Each rear arm of a toy quadcopter is a channel open below, with a motor and a gear inside. This part closes it under both; nearer the hinge, where only the motor's leads run, it stays open. Datum: u along the arm from its hinge, v across, z up from the front legs' feet with the aircraft level, in mm.

- Channel: 7.9 wide, lower edge at z 5.3. Pod round the rotor at u 73: radius 9, with a prow to u 84.7, lower edge at z 9.2.
- Arm's bosses for 1.4 tapping screws, heads 2.7 across: at (63.9, ±5.3), faces z 9.2, and at (37, 0), face z 7.66.
- Motor: 7 across, from u 43.6 to 63.6, axis z 13.2. Saddles in the arm, 0.06 narrower than the can, hold it from above at u 46.5 and 58.3; it must not shift or rattle, and it needs air.
- Crown wheel, 12.4 across, turns above z 10.55.
- The aircraft's tail stands on this part, and it then rests 2° nose up.
- Left and right arms are mirror images. 400,000 a year in all.

The arms mirror each other, so I make the cover symmetrical about its own middle and one ABS moulding serves both sides.

It is a sheet of 1.05 mm in two levels: a strip 7.6 mm wide in the channel and, 2.85 mm higher, a lid under the pod. The lid leaves 1.35 mm below the crown wheel. A cross wall joins the levels.

Two ribs, 1.2 mm thick, stand exactly under the arm's saddles. Their hollows are 0.04 mm higher than the can, so the screws clamp the motor without foam. Mouldings vary by as much as that; where the squeeze is lost, only the saddles' own grip holds the can. If motors sit loose in the first mouldings, the mould must be cut deeper at these ribs, which raises the hollows. A spine along the middle stiffens the sheet.

The screws at the pod sit in round ears with a full wall about their heads. The ears reach 0.5 mm below the strip, so the tail stands on them and the sheet stays off the floor. Three pairs of slots, 1.6 mm wide, let air to the motor.

The mould parts along the step between the levels: its upper half shapes what stands on the strip, its lower half what hangs under the lid. An upright cross wall would drag on both, so it leans 0.6° toward the pod. An ear that narrowed only one way would be undercut by 0.03 mm over the step's 2.85 mm, either above the strip or under the lid. So each ear narrows by 0.6° upward on the hinge's side and downward on the pod's.

CAD program (build123d, mm):

```python
"""Rear cover."""

import math
from types import SimpleNamespace
from build123d import *

WALL = 0.9
DRAFT = 1.0
FINE_DRAFT = 0.6  # ribs, bosses and bores
SCREW_HEAD_HEIGHT = 1.16
CLEARANCE = 1.6
COUNTERBORE = 2.8
CUP = 4.6
SEAT = 1.2  # plastic under a screw's head
REAR = SimpleNamespace(hinge=(19.5, 35.2), angle=31, fold=-114, length=73, bottom=5.3, top=17.9, half=4.85,
                       neck_bottom=8.6, neck_top=15.5, neck_half=4.85, ramp_foot=(20, 14.5), ramp_run=2.2,
                       keel=(20, 27), pod_top=19.4, split=9.2, ear_offset=5.3)
EAR_BACK = 9.1
EAR = 4.8
EAR_DROP = 0.5
COVER_SCREW_BACK, COVER_PLAY, COVER_SHEET = 36, 0.15, 1.05
POD_RADIUS = 9
PROW = [(2, 8.6), (8.4, 6.6), (11.7, 2.8)]
LEG_AT, LEG_SECTION, LEG_TAPER = 4.3, (13, 9.2), 4
LEG_RIB, LEG_RIB_HEIGHT, LEG_RIB_PLAY = 1.1, 4.3, (0.2, 0.4)  # its play to the motor and to the crown wheel
MOTOR_D = 7
MOTOR_BACK, MOTOR_AXIS = 9.4, -6.2  # its front face from the rotor, its axis from the pod's rim
SADDLES, SADDLE_JAW, RIB = (14.7, 26.5), 0.6, 1  # the jaws reach this far past the motor's axis
CRADLE = 1.2
CRADLE_SQUEEZE = 0.04
WHEEL_RADIUS = 6.2
TOWER = 4.8


def outline(points, rounds=None):
    """A polygon; rounds maps a corner's number to its radius."""
    area = sum(a[0] * b[1] - b[0] * a[1] for a, b in zip(points, [*points[1:], points[0]]))
    with BuildSketch() as sketch:
        Polygon(*(points if area > 0 else points[::-1]), align=None)
        for corner, radius in (rounds or {}).items():
            fillet(sketch.vertices().sort_by_distance((*points[corner], 0))[0], radius)
    return sketch.sketch


def rectangle(x0, x1, y0, y1, radius=0):
    corners = [(x0, y0), (x1, y0), (x1, y1), (x0, y1)]
    return outline(corners, dict.fromkeys(range(4), radius) if radius else None)


def circles(spots, diameter):
    with BuildSketch() as sketch:
        with Locations(*spots):
            Circle(diameter / 2)
    return sketch.sketch


def slots(spots, length, width, rotation=0):
    with BuildSketch() as sketch:
        with Locations(*spots):
            SlotOverall(length, width, rotation)
    return sketch.sketch


ACROSS = Plane.YZ  # sketched in (y, z), extruded along x
ALONG = Plane.XZ  # sketched in (x, z), extruded along -y


def prism(sketch, start, end, draft=0, mode=Mode.ADD, plane=Plane.XY):
    """Extrudes a sketch from one level of a plane to another; with draft it narrows on the way."""
    faces = [plane.offset(start) * face for face in sketch.faces()]
    faces = faces if end > start else [-face for face in faces]
    return extrude(faces, amount=abs(end - start), taper=draft, mode=mode)


def screw_seats(spots, mouth, face, seat=SEAT):
    """Counterbores from the mouth on, which leave a seat before the face."""
    bottom = face - math.copysign(seat, face - mouth)
    widening = 2 * abs(bottom - mouth) * slope(FINE_DRAFT)
    prism(circles(spots, COUNTERBORE + widening), mouth, bottom, FINE_DRAFT, Mode.SUBTRACT)
    prism(circles(spots, CLEARANCE), mouth, face, mode=Mode.SUBTRACT)


def slope(degrees):
    return math.tan(math.radians(degrees))


def ear_spots(arm):
    return [(arm.length - EAR_BACK, way * arm.ear_offset) for way in (1, -1)]


def cover_screw_spot(arm):
    return [(arm.length - COVER_SCREW_BACK, 0)]


def prow_plan(arm):
    return outline([(arm.length + u, way * v) for way in (-1, 1) for u, v in PROW[::-way]], {1: 2.5, 2: 1.5, 3: 1.5, 4: 2.5})


def cradles(arm, half):
    """Two ribs that clamp the motor into the arm's saddles, on a spine between the screws.."""
    axis, floor = arm.pod_top + MOTOR_AXIS + CRADLE_SQUEEZE, arm.bottom + COVER_SHEET / 2
    with BuildPart() as ribs:
        for back in SADDLES:
            prism(rectangle(arm.length - back - CRADLE / 2, arm.length - back + CRADLE / 2, -half, half), floor, axis - 0.36 * MOTOR_D, FINE_DRAFT)
        prism(circles([(0, axis)], MOTOR_D), 0, arm.length, mode=Mode.SUBTRACT, plane=ACROSS)
        prism(rectangle(arm.length - COVER_SCREW_BACK + CUP / 2 - 0.5, arm.length - MOTOR_BACK + RIB / 2, -CRADLE / 2, CRADLE / 2), floor, min(axis - MOTOR_D / 2 - 0.2, floor + 2.4), FINE_DRAFT)
    return ribs.part


def leg_ribs(arm, riser):
    """Two ribs that carry a knock on the leg round the crown wheel to the screws.."""
    start, end = arm.length - COVER_SCREW_BACK, arm.length + LEG_AT
    floor, top = arm.bottom + COVER_SHEET, arm.split + LEG_RIB_HEIGHT
    side = [(start, floor - 0.5), (riser + RIB / 2, floor - 0.5), (riser + RIB / 2, arm.split - 0.5), (end, arm.split - 0.5), (end, arm.split + 1), (arm.length, top), (riser, top),
            (arm.length - SADDLES[0] + RIB, arm.pod_top + MOTOR_AXIS - SADDLE_JAW - 0.1), (start, floor)]
    with BuildSketch() as plan:
        for grow, mode in ((LEG_RIB, Mode.ADD), (0, Mode.SUBTRACT)):
            half = MOTOR_D / 2 + LEG_RIB_PLAY[0] + grow
            add(circles([(arm.length, 0)], 2 * (WHEEL_RADIUS + LEG_RIB_PLAY[1] + grow)), mode=mode)
            add(rectangle(start - 1 - grow, arm.length, -half, half), mode=mode)
    with BuildPart() as ribs:
        prism(plan.sketch, arm.bottom, top + 1, FINE_DRAFT)
        prism(outline(side), -20, 20, mode=Mode.INTERSECT, plane=ALONG)
    return ribs.part


arm = REAR
leg = False  # only the front arms' cover has a leg; leg_ribs and the LEG sizes are not used here

half, under = arm.half - WALL - COVER_PLAY, arm.split - COVER_SHEET
riser, cup_top = arm.length - MOTOR_BACK + 0.1, arm.bottom + SEAT + SCREW_HEAD_HEIGHT
start = arm.length - COVER_SCREW_BACK - CUP
lean = (arm.split - arm.bottom) * slope(FINE_DRAFT)  # of the cross wall, toward the pod
with BuildPart() as cover:
    prism(rectangle(start, riser + RIB, -half, half), arm.bottom, arm.bottom + COVER_SHEET)
    with BuildSketch(Plane.XY.offset(under)):
        with Locations((arm.length, 0)):
            Circle(POD_RADIUS)
        add(prow_plan(arm))
        add(rectangle(riser, arm.length - TOWER, -arm.ear_offset, arm.ear_offset))
    extrude(amount=COVER_SHEET)
    prism(outline([(riser - lean, arm.bottom), (riser + RIB, arm.bottom), (riser + RIB + lean, arm.split), (riser, arm.split)]), -arm.ear_offset, arm.ear_offset, plane=ALONG)
    prism(circles(ear_spots(arm), EAR), arm.split, arm.bottom - EAR_DROP, FINE_DRAFT)
    with BuildPart():  # on the hinge's side the mould's upper half shapes the ears, so they narrow upward there
        prism(circles(ear_spots(arm), EAR + 0.1), arm.bottom, arm.split, FINE_DRAFT)
        prism(outline([(start, arm.bottom), (riser, arm.bottom), (riser + RIB, arm.split), (start, arm.split)]), -20, 20, mode=Mode.INTERSECT, plane=ALONG)
    screw_seats(ear_spots(arm), arm.bottom - EAR_DROP, arm.split)
    prism(circles(cover_screw_spot(arm), CUP), arm.bottom, cup_top, DRAFT)
    screw_seats(cover_screw_spot(arm), arm.bottom, cup_top)
    add(cradles(arm, MOTOR_D / 2 + LEG_RIB_PLAY[0] + LEG_RIB / 2 if leg else half - 0.2))
    for back, length in ((sum(SADDLES) / 2, 9.6), (SADDLES[0] - 2.7, 3.4), (SADDLES[1] + 3.8, 5.4)):  # vents
        prism(slots([(arm.length - back, way * 1.6) for way in (1, -1)], length, 1.6), arm.bottom, arm.bottom + COVER_SHEET, mode=Mode.SUBTRACT)
    if leg:
        spot, (width, length) = [(arm.length + LEG_AT, 0)], LEG_SECTION
        prism(slots(spot, width, length, 90), under + WALL / 2, 0, LEG_TAPER)
        fillet(cover.edges().group_by(Axis.Z)[0], 0.7)
        prism(slots(spot, width - 2 * WALL, length - 2 * WALL, 90), arm.split, 1.2 * WALL, LEG_TAPER, Mode.SUBTRACT)
        add(leg_ribs(arm, riser))

result = cover.part
```
